Close the turning gap of a robot's wrist joint against dust and splashes. The joint turns at up to 180°/s, one turn each way, and should not gain noticeable friction.

Zero is the end face of the fixed housing; count away from it. The housing has a 70 mm bore, open for at least 3 mm behind that face. Opposite, the turning link ends in a neck 73 mm across at 1.6 mm. Inside the neck, a 67 mm spigot turns with it and reaches 0.4 mm into the housing. A rubber band stretched over the neck reaches 1.1 mm past its end, toward the housing, and is free to grip whatever turns with the neck.

No load passes through the gap. The part goes on before the links are joined, and is then shut in. 12,000 a year are wanted.

A lip seal would rub all the time, and splash protection does not need one. I use a loose ring that forms a labyrinth, moulded in acetal because it slides on bare aluminium without grease.

Its flat face is 73 mm across, like the neck, and 1.1 mm thick. In a gap of 1.6 mm that leaves 0.5 mm of play, so the ring is never clamped between the links. The rubber band grips its rim, closes the outer joint and takes the ring round with the neck.

A collar 69.5 mm across reaches 2.2 mm into the housing's bore with 0.25 mm of room all round. Water has to pass the face and then turn along the collar. The 67.4 mm bore clears the spigot by 0.2 mm. The collar's wall is about 1 mm, close to the face's thickness, so the ring cools evenly and stays flat. A small chamfer leads it into the housing.

The part in build123d (millimetres):

```python
"""Small slide ring. Z = 0 is the housing's end face, as in the brief, but +Z points into the housing: the collar lies above zero, the flat face below."""

import math
from types import SimpleNamespace as Sizes
from build123d import *

SEAM_FILLET = 1
WIDE = Sizes(radius=57.8, clamp=56.5, screw=51, rim=46, neck=42.8, bore=39.5, cored=34, teeth=36)  # radii
NECK_R = 36.5
SLIDE_RING, LIP_BACK = 1.1, 0.6  # a housing ends this far short of a turning seam, which leaves its slide ring 0.5 of play
LARGE = Sizes(
    name="Large", radius=58, end=-63.5, port=63.5, rim=34, slope=23,
    cap_top=62.5, cap_tilt=6, cap_edge=10, cap_dome=3, cap_screw_r=52, cap_screws=((45, 56, 16), (-45, 56, 16), (135, 45, 35), (-135, 45, 35)),  # angle, seat, length
    wall=3.5, floor=-21, floor_t=8, post_r=48.5, posts=(75, 165, -165, -75), lead_turn=20, way=6,  # housing
    gear_r=55, bolt_r=51, bolts=12, screw=4, bolt_length=35, brim=-29, brim_t=3, cup_r=31.5, race_r=42, roller=3.5,  # strain wave gear, size 25
    spline=-60, spline_top=-48, spline_r=42.5, spline_bolt_r=35.5, spline_bolts=16, spline_bolt_length=25, web=5,  # its output
    bearing="6805", seat_r=12.5, bearing_r=18.5, bearing_w=7, collar_r=14.4, tube_r=8.5, tube_seat=7.5, liner=0.5,  # hollow shaft
    stator_r=38, stack=-15, stack_top=6, winding=5, slots=18, rotor_r=23.5, hub_r=19,  # motor
    star=13.5, star_t=2, star_r=40.5, star_teeth=4, star_seat_r=17.5, friction_t=1, clip_groove_r=16.5, clip_t=1.5, pin_r=43, pin_turn=180,  # brake
    output_pole=1.5, motor_pairs=56, board_r=52.5, pad=(42, 16, 35),  # encoders, board and thermal pad
    sockets={"J1": (-26, 6), "J2": (30, -16), "J3": (30, 15), "J4": (-32, -22), "J5": (-27, -7)})  # to shaft, port, motor, brake and wrists
SMALL = Sizes(
    name="Small", radius=38, end=-52, port=40, rim=23.2, slope=22,
    cap_top=53, cap_tilt=3, cap_edge=7, cap_dome=1.5, cap_screw_r=32, cap_screws=((60, 41.5, 20), (-60, 41.5, 20), (180, 37, 35)),
    wall=3, floor=-20, floor_t=6, post_r=31, posts=(90, 157.5, -157.5, -90), lead_turn=28, way=4.5,  # housing
    gear_r=35, bolt_r=32, bolts=8, screw=3, bolt_length=25, brim=-25.5, brim_t=2.5, cup_r=17.8, race_r=26, roller=2.5,  # strain wave gear, size 14
    spline=-46, spline_top=-39, spline_r=25, spline_bolt_r=22, spline_bolts=8, spline_bolt_length=16, web=4,  # its output
    bearing="6803", seat_r=8.5, bearing_r=13, bearing_w=5, collar_r=9.9, tube_r=6, tube_seat=5.5, liner=0.3,  # hollow shaft
    stator_r=25, stack=-15, stack_top=-1, winding=4, slots=12, rotor_r=15, hub_r=11.5,  # motor
    star=7.5, star_t=1.5, star_r=26, star_teeth=4, star_seat_r=12, friction_t=0.8, clip_groove_r=11.45, clip_t=1.2, pin_r=28.5, pin_turn=-128,  # brake
    output_pole=1.28, motor_pairs=48, board_r=34, pad=(20, 6, 24.5),  # encoders, board and thermal pad
    sockets={"J1": (-22.5, 0), "J2": (17, -16), "J3": (20, 10), "J4": (-7, -24), "J5": (13.5, 0.5)})  # to shaft, port, motor, brake and tool
PRESS = 0.02
MOULDED = 0.25
LARGE.preload = Sizes(waves=3, width=3, strip=0.7, room=3.6, press=2.1, newtons=165)  # above the wave generator's thrust of 120 N with 0.55 more room
SMALL.preload = Sizes(waves=3, width=2.3, strip=0.4, room=2.6, press=1.9, newtons=65)  # above its 40 N with 0.7 more
LARGE.drag = Sizes(waves=4, width=5, strip=0.7, room=4, press=1.8, newtons=450)  # between greased bronze washers (friction 0.14) the star wheel slips at 2.5 N m
SMALL.drag = Sizes(waves=4, width=3, strip=0.3, room=2.5, press=2.3, newtons=80)  # and at 0.3 N m
LARGE.steady = Sizes(bought="BEARING 6803", seat_r=8.5, bearing_r=13, bearing_w=5, collar_r=9.9)
SMALL.steady = Sizes(bought="thin ball bearing 6701-ZZ, 12 x 18 x 4", seat_r=6, bearing_r=9, bearing_w=4, collar_r=7)
CABLE_TUBE_WALL = 1
OUTPUT_PAIRS = 32
MOTOR_POLE = 1.2
CODE_RING_T = 2
LARGE.cam_press, SMALL.cam_press, BEARING_PRESS, STEADY_PRESS = PRESS, 0.015, 0.006, 0.004  # on the radius
PLATE_T = 2.5
BOARD_GAP = 3
SENSOR_GAP = 1.5
GUIDE_POST = (2.6, 4.4, 16)
TIE_POST = 5
LARGE.gate, SMALL.gate, GATE_T, GATE_STUB = 4.4, 2.8, 2.3, 0.3  # width and thickness of the gate of a joint's mounting plate, and the stub that trimming leaves; not used for this ring
PIN_HEAD = 3
PLUNGER_REACH = 12.5
for m in (LARGE, SMALL):
    m.room_r = m.radius - m.wall
    m.lip = m.end + LIP_BACK
    m.sleeve_top = m.stack_top + 1.5
    m.pin_seat = m.star - PIN_HEAD - 1
    m.solenoid = m.pin_seat + PIN_HEAD + PLUNGER_REACH
    m.clip = m.star + m.star_t + m.friction_t
    m.drag_seat = m.star - m.friction_t - m.drag.room
    m.flat_r, m.flats = m.clip_groove_r - 0.2, m.drag_seat + 1.5
    m.plate = m.clip + m.clip_t + 3
    m.board = m.plate + PLATE_T + BOARD_GAP
    m.ring_top = m.board - SENSOR_GAP
    m.front_bearing = m.spline - m.bearing_w
    m.rear_bearing = m.floor - 2 - m.preload.room - m.bearing_w
    m.tube_end = m.front_bearing - 1 - m.tube_seat
    m.tube_top = m.ring_top - 0.5 - m.liner
    m.tube_bore = m.tube_r - CABLE_TUBE_WALL
    m.wire_r = m.tube_bore - m.liner
    m.guide_r = m.wire_r + GUIDE_POST[0] + 0.3
    m.hub_top = m.ring_top - CODE_RING_T - 0.5
    m.steady.z = m.hub_top - 0.5 - m.steady.bearing_w
    m.master_r = OUTPUT_PAIRS * m.output_pole / math.pi
    m.track_r = m.motor_pairs * MOTOR_POLE / math.pi
    m.brim_r = m.bolt_r - m.screw
    m.cam_seat_r = m.collar_r - 0.5
    m.hub_seat_r = m.seat_r - 0.5
    m.drag_r = m.star_seat_r + 0.2 + m.drag.width
    m.tie_r = m.board_r - m.way - TIE_POST / 2
    m.ring_seat = m.clip + m.clip_t + 0.5


def half_section(points, place=Location(), groove=None):
    """The sketch of an outline (r, z), to be revolved about the Z of its place; the corners at the radius groove are rounded."""
    with BuildSketch(Plane(place * Plane.XZ.location)) as sketch:
        with BuildLine():
            Polyline(*points, close=True)
        make_face()
        if groove:
            fillet(sketch.vertices().filter_by(lambda v: abs(v.X - groove) < 0.01), SEAM_FILLET)
    return sketch.sketch


def slide_ring_outline(m):
    """The band grips its rim; face and collar run on the housing as a labyrinth."""
    outer = WIDE.clamp if m is LARGE else NECK_R
    bore, seat = m.gear_r - (1.6 if m is LARGE else 1.3), m.gear_r - MOULDED * (1.4 if m is LARGE else 1)
    return [(bore, -SLIDE_RING), (outer, -SLIDE_RING), (outer, 0), (seat, 0), (seat, 2), (seat - 0.2, 2.2), (bore, 2.2)]


points = slide_ring_outline(SMALL)

with BuildPart() as piece:
    revolve(half_section(points), Axis.Z)

result = piece.part
```
